Needed: 400 a year of a guard for the right side of a robot's wire feeder. Shops will also hang their own hose and cable fittings on it.

Datum: elbow joint axis at x = z = 0, x forward, z up.
- Tray: its upright lip has a flat outer face from z = 134 to 155, with M5 holes at x = −275, −200 and −125, z = 147. Below z = 134 it curves away.
- Front guard: rear face at x = −100, from z = 137 to 352. Its sides stand 5 mm out past the face of the tray's lip, and its top corners have a 20 mm radius. The two guards should meet without a gap and end level.
- Feeder to be covered: x = −198 to −108, up to z = 248.
- Fittings: eight M6 clinch nuts that need 8.7 mm holes, at x = −226 and −138, z = 224, 244, 264 and 284.
- Welding spatter and knocks from passing parts.

Nothing here needs a bend, so the guard is a flat laser-cut plate. Mild steel, 3 mm thick, withstands spatter and gives the clinch nuts enough metal to grip.

The plate starts at z = 137, on the flat of the tray's lip and 3 mm above its curve, so it seats fully. It ends at z = 352, level with the front guard's top edge. The front edge is straight and butts against that guard at x = −100. The rear edge lies at x = −295, which leaves 17 mm of metal behind the last tray screw's hole and covers the feeder with almost 100 mm to spare.

The free rear corners are rounded: 15 mm at the top, where people brush past, and 3 mm at the bottom. The top front corner has a 12 mm radius, because the front guard's own corner curves down beside it to z = 341 to 345, and a square steel corner would stand 7 to 11 mm above that guard's edge. With the radius, the plate's front edge ends at z = 340, just below it; the sliver that the curve opens behind the guard is at most 1.2 mm wide. Three 5.5 mm holes take the tray's screws, and eight of 8.7 mm take the nuts. Tumbling breaks the edges before powder coating.

CAD program (FreeCAD, mm):

```python
"""Feeder side plate, drawn flat: x is the brief's x, y is the brief's z, and z = 0 is the face that lies on the tray's lip."""

import FreeCAD as App
import Part
from FreeCAD import Vector


def grid(us, vs, about=(0, 0)):
    return [(about[0] + u, about[1] + v) for u in us for v in vs]


CLEAR = {3: 3.4, 4: 4.5, 5: 5.5, 6: 6.6, 8: 9, 10: 11, 12: 13.5, 16: 18}

SHEET = 3.04


def blank(points, t, holes):
    """A rectangular sheet from its low to its high corner, with (x, y, radius) for each rounded corner and (spots, diameter) for the holes."""
    (x0, y0), (x1, y1), rounds = points
    sheet = Part.makeBox(x1 - x0, y1 - y0, t, Vector(x0, y0, 0))
    for x, y, r in rounds:
        middle = Vector(x, y, t / 2)
        sheet = sheet.makeFillet(r, [e for e in sheet.Edges if e.CenterOfMass.distanceToPoint(middle) < 1e-3])
    return sheet.cut([Part.makeCylinder(d / 2, t, Vector(x, y, 0)) for spots, d in holes for x, y in spots])


TRAY_X = (-330, -100)
TRAY_BOLT_Z = 147
GUARD_BACK, GUARD_Z = -295, (137, 352)
SIDE_BOLTS = grid((-275, -200, -125), (TRAY_BOLT_Z,))
CLINCH_SPOTS, CLINCH_HOLE = grid((-226, -138), (224, 244, 264, 284)), 8.7  # M6 nuts for the user's fittings
SIDE_PLATE_HOLES = [(SIDE_BOLTS, CLEAR[5]), (CLINCH_SPOTS, CLINCH_HOLE)]

# The top front corner's radius ends the front edge just below the front guard's rounded corner
ROUNDS = [(GUARD_BACK, GUARD_Z[0], 3), (TRAY_X[1], GUARD_Z[1], 12), (GUARD_BACK, GUARD_Z[1], 15)]
result = blank([(GUARD_BACK, GUARD_Z[0]), (TRAY_X[1], GUARD_Z[1]), ROUNDS], SHEET, SIDE_PLATE_HOLES)
Part.show(result)
```
